- Takes the drive from a motor's pinion to the middle shaft of a forearm's roll gear.
- Shaft: ground to 15.025 mm, with a shoulder that is the datum; lengths run away from it.
- Motor pinion: module 1, 24 teeth, case hardened, 16 mm wide, its middle 17 mm from the datum and its axis 57 mm away.
- A hollow shaft of 60 mm passes 80 mm from this axis.
- Screw heads on a neighbouring wheel reach 3 mm past the datum toward this wheel, and sweep over its outer part.
- Peak torque 21 Nm, both ways, in oil.
- No tooth grinding in this shop.
- Yearly need: 1,500.

The axis distance and the pinion fix 90 teeth. At 92 mm across the tips, the wheel passes the hollow shaft with 4 mm to spare.

Hardening would distort a disc of this size, and nothing here could correct its teeth. It is therefore turned from tempered 42CrMo4, its bore is ground to 15 mm, and the teeth are hobbed last, on that bore, so that they run true to it. The tooth load is only 21 / 0.045 = 470 N on a face 14 mm wide.

A hub of 24 mm diameter and 10 mm length stands against the shoulder. It keeps the toothed disc 7 mm clear of the passing screw heads, and makes the bore 24 mm long. The 0.025 mm press fit then carries about 100 Nm by friction (105 MPa × 0.12 × π × 15 × 24 × 7.5 mm), so no key is needed.

The part in CadQuery (millimetres):

```python
"""Idler wheel. Its axis is x; the shaft's shoulder, the datum, lies at x = 152, and lengths run from it toward -x."""

import math
import cadquery as cq

LEAD = 0.5  # lead-in chamfer of seats and shafts


def polar(radius, angle):
    return (radius * math.cos(math.radians(angle)), radius * math.sin(math.radians(angle)))


class Gear:
    def __init__(self, module, teeth, start, end, backlash=0.025):
        self.module = module
        self.teeth = teeth
        self.start = start
        self.end = end
        self.backlash = backlash  # off each tooth

    @property
    def r(self):
        return self.module * self.teeth / 2

    @property
    def tip(self):
        return self.r + self.module


IDLER_PINION = Gear(1.25, 16, 152, 174)
IDLER_WHEEL = Gear(1, 90, 128, 142)


def flank(module, teeth, backlash):
    """One flank of an involute tooth from root to tip: (radius, degrees from the tooth's middle)."""
    r, pressure = module * teeth / 2, math.radians(20)
    base, root = r * math.cos(pressure), r - 1.25 * module
    involute = lambda radius: math.tan(math.acos(base / radius)) - math.acos(base / radius)
    half = (math.pi * module / 2 - backlash) / (2 * r) + involute(r)
    radii = [root + (r + module - root) * f for f in (0, 0.15, 0.4, 0.7, 1)]
    return [(radius, math.degrees(half - involute(radius))) for radius in radii]


def toothed(blank, gear):
    """Cuts the teeth into a turned blank; one stands on the first cross axis."""
    side, step = flank(gear.module, gear.teeth, gear.backlash), 360 / gear.teeth
    fall = [polar(radius, angle) for radius, angle in side]
    rise = [polar(radius, step - angle) for radius, angle in side]
    gap = (
        cq.Workplane("YZ", origin=(gear.start - 1, 0, 0))
        .moveTo(*fall[0])
        .spline(fall[1:], includeCurrent=True)
        .lineTo(*polar(gear.tip + 1, step / 2))
        .lineTo(*rise[-1])
        .spline(rise[-2::-1], includeCurrent=True)
        .close()
        .extrude(gear.end - gear.start + 2)
    )
    gaps = [gap.val().rotate(cq.Vector(0, 0, 0), cq.Vector(1, 0, 0), k * step) for k in range(gear.teeth)]
    return blank.cut(cq.Workplane(obj=cq.Compound.makeCompound(gaps)))


bore, hub, tip = 15 / 2, 24 / 2, IDLER_WHEEL.tip
start, shoulder, end = IDLER_WHEEL.start, IDLER_WHEEL.end, IDLER_PINION.start

# a turned profile (level, radius) with a lead-in on each outside corner
blank = (
    cq.Workplane("XY")
    .polyline([
        (start, bore + LEAD),
        (start, tip - LEAD),
        (start + LEAD, tip),
        (shoulder - LEAD, tip),
        (shoulder, tip - LEAD),
        (shoulder, hub),
        (end - LEAD, hub),
        (end, hub - LEAD),
        (end, bore + LEAD),
        (end - LEAD, bore),
        (start + LEAD, bore),
    ])
    .close()
    .revolve(360, (0, 0, 0), (1, 0, 0))
)

result = toothed(blank, IDLER_WHEEL)
```
